Two of these plates, one each side, hold the camera of a racing quadcopter between a lower and an upper frame plate. 4,000 are needed a year. Dimensions in mm run from the camera's tilt axis, u aft and v up.

- The camera is 19 wide, with an M2 thread in each side on the axis. It is set by hand from level to 45 degrees up and must stay there in a 20 g jolt (6 mN m).
- A crossbar with M2 threads in its ends lies at (-11.3, -8.3).
- The upper frame plate has its underside at v = 6.5, is 2 thick and begins at u = 10.4. Its slot is 2.3 wide, from u = 13.85 to 19.15.
- The lower frame plate has its top at v = -15.5 and is 3 thick. Its slot is 2.3 wide, from u = 7.85 to 13.15.
- The lens rim sweeps a radius of 12.7. A flat wall must not reach it first.

A flat plate does the whole job if it locates itself, so I rout it from 2 mm phenolic laminate and give it a tab for each slot. The tabs are 5 mm long and have 0.15 mm play a side. The upper one ends flush with its frame plate. The lower one is 2.8 mm long in a 3 mm plate, so it can't stand proud underneath. Holes of 1.2 mm at the tab roots clear the corners, and the shoulders sit flat on both frame plates.

One M2 screw in a 2.2 mm hole is both pivot and clamp. Tightening it presses the plate against the camera, and 100 N a side at 2 mm radius holds far more than 6 mN m.

The lower front corner runs out to a nose 15 mm ahead of the axis. That is 2.3 mm beyond the lens rim, so an upright wall hits the plate before the lens. Curved slots round the pivot take out some weight and leave a solid land under the screw head.

The model, in FreeCAD:

```python
"""Camera plate."""

import math
import FreeCAD as App
import Part
from FreeCAD import Vector

DECK = 11
BOTTOM_T, TOP_T, SIDE_T = 3, 2, 2
STANDOFF_L = 22
ROOF = DECK + STANDOFF_L
M2_CLEAR = 2.2
PIVOT_Z = 26.5
TAB_L = 5
TAB_SHORT = 0.2
TOP_TAB, BOTTOM_TAB = 14, 8  # front edges of the tabs, aft of the pivot
TAB_RELIEF = 1.2
CAGE_TOP, CAGE_BOTTOM = ROOF - PIVOT_Z, DECK - PIVOT_Z
CAGE_STEP, CAGE_HEEL = 10.2, 15.5
SIDE_OUTLINE = [  # aft of the pivot, above it, corner radius
    (-16, -10.3, 3), (-12.7, -2.5, 6), (-12.6, 6, 11), (-2.5, 14.3, 6.5), (4.5, 9.2, 8), (CAGE_STEP, CAGE_TOP + TOP_T, 0.5), (CAGE_STEP, CAGE_TOP, 0),
    (TOP_TAB, CAGE_TOP, 0), (TOP_TAB, CAGE_TOP + TOP_T, 0.3), (TOP_TAB + TAB_L, CAGE_TOP + TOP_T, 0.3), (TOP_TAB + TAB_L, -1, 4),
    (CAGE_HEEL, -6, 6), (CAGE_HEEL, CAGE_BOTTOM, 0.5), (BOTTOM_TAB + TAB_L, CAGE_BOTTOM, 0), (BOTTOM_TAB + TAB_L, CAGE_BOTTOM - BOTTOM_T + TAB_SHORT, 0.4),
    (BOTTOM_TAB, CAGE_BOTTOM - BOTTOM_T + TAB_SHORT, 0.4), (BOTTOM_TAB, CAGE_BOTTOM, 0), (-1, CAGE_BOTTOM, 25)]
TAB_ROOTS = [(u, v) for u, v, r in SIDE_OUTLINE if not r]
GUIDE_R, GUIDE_W, GUIDE_SWEEP = 4.3, 1.2, 42
ARC_SLOTS = [(8.8, 2, 98, 72), (8.8, 2, 226, 132), *((GUIDE_R, GUIDE_W, 90 * k - GUIDE_SWEEP / 2, GUIDE_SWEEP) for k in range(4))]  # radius, width, start, sweep
CROSSBAR_AT = (-11.3, -8.3)


def rounding(before, corner, after, radius):
    """Start, middle and end of the arc that rounds a corner."""
    back, on = (before - corner).normalize(), (after - corner).normalize()
    half = back.getAngle(on) / 2
    return corner + back * (radius / math.tan(half)), corner + (back + on).normalize() * (radius / math.sin(half) - radius), corner + on * (radius / math.tan(half))


def outline(corners):
    """A face from corners (x, y, radius)."""
    points = [Vector(x, y, 0) for x, y, _ in corners]
    arcs = [rounding(points[k - 1], points[k], points[(k + 1) % len(points)], corner[2]) for k, corner in enumerate(corners)]
    edges = []
    for k, arc in enumerate(arcs):
        edges.append(Part.LineSegment(arcs[k - 1][2], arc[0]).toShape())
        if corners[k][2]:
            edges.append(Part.Arc(*arc).toShape())
    return Part.Face(Part.Wire(edges))


def polar(radius, angle):
    return Vector(radius * math.cos(math.radians(angle)), radius * math.sin(math.radians(angle)), 0)


def arc_slot(radius, width, start, sweep):
    inner, outer = radius - width / 2, radius + width / 2
    middle, end = start + sweep / 2, start + sweep
    arcs = [
        Part.Arc(polar(outer, start), polar(outer, middle), polar(outer, end)),
        Part.Arc(polar(outer, end), polar(radius, end) + polar(width / 2, end + 90), polar(inner, end)),
        Part.Arc(polar(inner, end), polar(inner, middle), polar(inner, start)),
        Part.Arc(polar(inner, start), polar(radius, start) + polar(width / 2, start - 90), polar(outer, start)),
    ]
    return Part.Face(Part.Wire([arc.toShape() for arc in arcs]))


shape, slots = outline(SIDE_OUTLINE), [arc_slot(*slot) for slot in ARC_SLOTS]
plate = shape.extrude(Vector(0, 0, SIDE_T))
cutters = [slot.extrude(Vector(0, 0, SIDE_T)) for slot in slots]
cutters += [Part.makeCylinder(M2_CLEAR / 2, SIDE_T, Vector(x, y, 0)) for x, y in ((0, 0), CROSSBAR_AT)]
cutters += [Part.makeCylinder(TAB_RELIEF / 2, SIDE_T, Vector(x, y, 0)) for x, y in TAB_ROOTS]

result = plate.cut(cutters)
Part.show(result)
```
